- Closes each end of a robot's base: two a robot, 800 a year.
- Datum: mid-plane x = 0, end of the base y = 0 with the cap toward −y, bench z = 0.
- The base is 136 wide. Its side walls end at z = 75; its top cover reaches x = ±52, at z = 81 there and 85.5 in the middle.
- End plate flush at y = 0, with M3 threads at x = ±58, z = 41. Two screw heads, 10 across, stand 6 proud at x = ±37.5, z = 20.5.
- T-slots must stay open for nuts: under the base at x = ±54, 10.5 wide up to z = 6.6; in the sides at z = 23, 6 wide and 4 deep.
- The gaps beside the cover should be closed at their ends. A slider comes to y = 20 there, where it meets its bumpers, and closer as they give in a crash.
- Knocks from hands; clean, dry air.

With 800 a year and a bowed, hollow shape, a two-plate injection mould pays off. ABS takes knocks and needs no paint.

The front bows out to 12 mm in the middle and 5.5 at the sides. With a 2.2 mm wall, that leaves over 1 mm in front of the proud screw heads. The outline follows the base and stands 1 mm above its cover in the middle and 0.6 to 2.3 mm toward the sides, which hides small differences in height.

Two tabs reach 11 mm into the gaps beside the cover. They end 9 mm before the slider where it meets its bumpers, so these can give that much before it strikes a tab. Notches round the four T-slots leave 0.3 mm round a nut.

The outside and the notches have 1.5 degrees of draft, and nothing is undercut, so the mould needs no slides. Two M3 screws sit in recesses 7 across, on floors 2.5 thick. The gate is on the lower rim, out of sight.

The model, in build123d:

```python
"""X cap."""

import math
from dataclasses import dataclass
from build123d import *

RIGHT = (1, 0, 0)
AFT = (0, 1, 0)
FORE = (0, -1, 0)
SIDES = (-1, 1)
STANDING = (Align.CENTER, Align.CENTER, Align.MIN)
CLEARANCE = {2.5: 2.9, 3: 3.4, 4: 4.5, 5: 5.5, 6: 6.6}


@dataclass(frozen=True)
class Guide:
    """A profile rail and its blocks, to catalogue sizes"""
    name: str
    rail: tuple  # width, height, hole pitch, screw, screw length, counterbore depth
    block: tuple  # width, height over the rail's seat, length, steel length, gap under it
    holes: tuple  # across, along, screw, thread depth
    grams: tuple  # a block, a metre of rail


@dataclass(frozen=True)
class BallNut:
    """A flanged ball nut and its screw, ordered to these sizes"""
    shaft: float
    lead: float
    body: tuple  # diameter, length
    flange: tuple  # diameter, across flats, thickness
    circle: float
    screw: float
    grams: float


@dataclass(frozen=True)
class Motor:
    """An AC servo with absolute encoder, to catalogue sizes"""
    name: str
    size: float
    case: float
    flange: float
    shaft: tuple  # diameter, length
    pilot: tuple  # diameter, height
    circle: float
    screw: float
    torque: float
    grams: float
    brake: float = 0


@dataclass(frozen=True)
class Module:
    """One linear axis. Heights count from the underside of its frame."""
    name: str
    length: float
    width: float
    wall: float
    wall_top: float
    cover_half: float
    land: float  # top of the cover at its edges
    crown: float  # and in its middle
    floor: float
    ledge: float  # inner face of the rail ledges
    seat: float  # the rails lie on this
    rail_x: float
    axis: float  # height of the screw
    slider: float
    table: float  # top of the slider's two ribs
    stroke: float
    posed: float  # the slider's tail end, as it stands
    guide: Guide
    nut: BallNut
    motor: Motor
    table_x: float
    table_y: tuple
    table_screw: float
    dowel: tuple
    side_slot: float = 0
    base_slot: tuple = ()  # place, opening, lip, nut width, nut height, whole depth
    cells: tuple = ()
    ear: tuple = ()  # thickness, screw, screw length
    plate_screw: tuple = ()  # the end plates' screws: place, height, size, length
    plate_dowel: tuple = ()  # place, height
    magnet: tuple = (6, 3)
    cover_flat: float = 5
    cover_rib: float = 2
    cap_bulge: float = 0

    @property
    def deck(self):
        """Top of the guide blocks."""
        return self.seat + self.guide.block[1]

    @property
    def shoulder(self):
        return self.rail_x + self.guide.rail[0] / 2

    @property
    def datum(self):
        """The inner side of the right guide blocks, which the slider's shoulder lies against."""
        return abs(self.rail_x - self.guide.block[0] / 2)

    @property
    def first(self):
        """The slider's tail end at the start of its stroke."""
        return END_PLATE + STOP_GAP + OVERTRAVEL

    @property
    def drive_at(self):
        return self.first + self.stroke + self.slider + OVERTRAVEL + STOP_GAP

    @property
    def drive_length(self):
        return MOTOR_TIP + self.motor.shaft[1]

    @property
    def drive_top(self):
        return self.axis + max(self.motor.size / 2, SLIDER_TOP + 1)

    @property
    def leads_at(self):
        """Where the motor's leads leave the module."""
        return self.drive_at + self.drive_length + self.motor.case


GUIDE_15 = Guide("linear guide MSB15S, four ball rows, C 10 kN in all four directions", (15, 12.5, 60, 4, 14, 5.3), (34, 24, 57, 40, 4.5), (26, 26, 4, 6), (150, 1200))
NUT_15 = BallNut(15, 20, (28, 46), (46, 30, 8), 37, 4, 190)
MOTOR_200 = Motor("AC servo motor 200 V 200 W", 60, 53.5, 7, (11, 30), (50, 3), 70, 5, 0.637, 800)
X = Module(
    "X", length=704, width=136, wall=3.5, wall_top=75, cover_half=52, land=81, crown=85.5, side_slot=23, cap_bulge=12,
    floor=6, ledge=32, seat=27, rail_x=42, axis=39, guide=GUIDE_15, nut=NUT_15, motor=MOTOR_200, ear=(12, 5, 20),
    base_slot=(54, 6.5, 3, 10.5, 3.6, 9), cells=((35, 45.5, 3.5, 12), (49.5, 60.5, 12.5, 24)), plate_screw=(37.5, 20.5, 6, 25), plate_dowel=(45.5, 16),
    slider=116, table=88, stroke=400, posed=423, table_x=59, table_y=(28.5, 109), table_screw=6, dowel=(6, 16), cover_flat=17, cover_rib=3)
END_PLATE = 10
SLIDER_NOTCH = (34, 8)  # each end of a slider: half width, depth. It sinks the nut's flange and takes the bumpers
BUFFER = (15, 18, 4, 8)  # the large bumpers, two at each end: diameter, length, stud, its length
STOP_GAP = BUFFER[1] - SLIDER_NOTCH[1]  # from the slider's end to the plate or the drive block, as the bumpers touch
OVERTRAVEL = 3
SIDE_SLOT = (3.3, 1.6, 6, 2.4)  # T-slot for DIN 562 M3 nuts: opening, lip, width, depth
SLIDER_TOP = 26  # over the screw
MOTOR_TIP = 41  # from the drive block's face
CAP_EDGE, CAP_WALL, CAP_TAB, CAP_PROUD, CAP_SCREW_IN = 5.5, 2.2, 11, 1, 10
CAP_NOTCH = 0.3  # round a T-slot's channel
WELL = (7, 2.5)  # a moulded screw recess: diameter, floor
DRAFT = 1.5


def facing(point, out, side=None):
    """A place at point whose z looks along out."""
    return Location(Plane(origin=point, z_dir=out, x_dir=side or (AFT if abs(out[0]) > 0.9 else RIGHT)))


def figure(points):
    """A sketch through corners (x, y) or (x, y, radius)."""
    if sum(a[0] * b[1] - b[0] * a[1] for a, b in zip(points, [*points[1:], points[0]])) < 0:
        points = points[::-1]
    with BuildSketch() as sketch:
        Polygon(*[p[:2] for p in points], align=None)
        for x, y, radius in (p for p in points if len(p) == 3):
            fillet(sketch.vertices().sort_by_distance((x, y, 0))[0], radius)
    return sketch.sketch


def halves(right, left):
    """A sketch from the corners of two halves, each listed as a right half, from the bottom to the top."""
    return figure([*right, *[(-p[0], *p[1:]) for p in reversed(left) if p[0]]])


def symmetric(half):
    return halves(half, half)


def window(x0, x1, y0, y1, radius=0, mode=Mode.ADD):
    """A rectangle between two corners, in the sketch being built."""
    with Locations(((x0 + x1) / 2, (y0 + y1) / 2)):
        if radius:
            RectangleRounded(abs(x1 - x0), abs(y1 - y0), radius, mode=mode)
        else:
            Rectangle(abs(x1 - x0), abs(y1 - y0), mode=mode)


def panel(x0, x1, y0, y1, radius=0):
    with BuildSketch() as sketch:
        window(x0, x1, y0, y1, radius)
    return sketch.sketch


def along(section, start, end, taper=0, mode=Mode.ADD):
    """Extrudes a section of a module from y = start to y = end."""
    extrude(Plane.XZ.offset(-start) * section, abs(end - start), dir=AFT if end > start else FORE, taper=taper, mode=mode)


def cap_pattern(m):
    return [(s * (m.width / 2 - CAP_SCREW_IN), m.axis + 2) for s in SIDES]


def cap_outline(m, inset=0):
    half, top = m.width / 2 - inset, m.land + CAP_PROUD - inset
    return symmetric([(half, inset, 3.5 - inset), (half, m.wall_top + 3 - inset * 0.8, 3.5 - inset), (m.cover_half - 4, top, 12), (m.cover_flat + 2, top + m.crown - m.land, 60)])


def cap_form(m, inset=0):
    """The cap's outside, or the room in it: bowed across its width, and notched where nuts enter the T-slots."""
    rise = m.cap_bulge - CAP_EDGE
    bow = (m.width**2 / 4 + rise**2) / (2 * rise)
    (place, _, lip, nut_width, nut_height, _), (_, skin, wide, deep), room = m.base_slot, SIDE_SLOT, CAP_NOTCH + inset
    with BuildPart() as part:
        along(cap_outline(m, inset), 0, -m.cap_bulge - 1, DRAFT)
        with Locations((0, bow - m.cap_bulge, 0)):
            Cylinder(bow - inset, 4 * m.crown, rotation=(0, 0, 90), mode=Mode.INTERSECT)
        face = part.faces().filter_by(GeomType.CYLINDER).sort_by(SortBy.AREA)[-1]
        fillet(face.edges(), 2.8 - inset)
        for s in SIDES:
            notches = (panel(s * (place - nut_width / 2 - room), s * (place + nut_width / 2 + room), -5, lip + nut_height + room, 1),
                       panel(s * (m.width / 2 - skin - deep - room), s * (m.width / 2 + 5), m.side_slot - wide / 2 - room, m.side_slot + wide / 2 + room, 1))
            for notch in notches:
                along(notch, 1, -m.cap_bulge - 1, -DRAFT, Mode.SUBTRACT)
    return part.part


def wells(spots, out, height, wall=0):
    """Cuts screw recesses into the moulding being built or, with a wall, their bosses out of its room."""
    radius, lean = WELL[0] / 2 + wall, height * math.tan(math.radians(1))
    with Locations(*[facing(p, out) for p in spots]):
        with Locations((0, 0, 0 if wall else WELL[1])):
            Cone(radius, radius + lean, height, align=STANDING, mode=Mode.SUBTRACT)
        if not wall:
            Cone(CLEARANCE[3] / 2, CLEARANCE[3] / 2 + 0.05, WELL[1], align=STANDING, mode=Mode.SUBTRACT)


def cap_halves(m):
    """The cap's body before it is hollowed, and the room that hollows it."""
    spots = [(x, 0, z) for x, z in cap_pattern(m)]
    with BuildPart() as body:
        add(cap_form(m))
        wells(spots, FORE, m.cap_bulge)
    with BuildPart() as room:
        add(cap_form(m, CAP_WALL))
        wells(spots, FORE, m.cap_bulge, 1.8)
    return body.part, room.part


m = X

body, room = cap_halves(m)
outer, inner = Vector(m.width / 2, m.wall_top + 3), Vector(m.cover_half - 4, m.land + CAP_PROUD)
edge = [outer + (inner - outer) * (run / (outer.X - inner.X)) for run in (2.4, m.width / 2 - m.cover_half - 0.4)]
with BuildPart() as tabs:
    along(figure([(p.X, p.Y - 0.25) for p in edge] + [(p.X, p.Y - CAP_WALL) for p in edge[::-1]]), 0, CAP_TAB, 1)
    mirror(about=Plane.YZ)
with BuildPart() as part:
    add(body)
    add(room, mode=Mode.SUBTRACT)
    add(tabs.part)

result = part.part
```
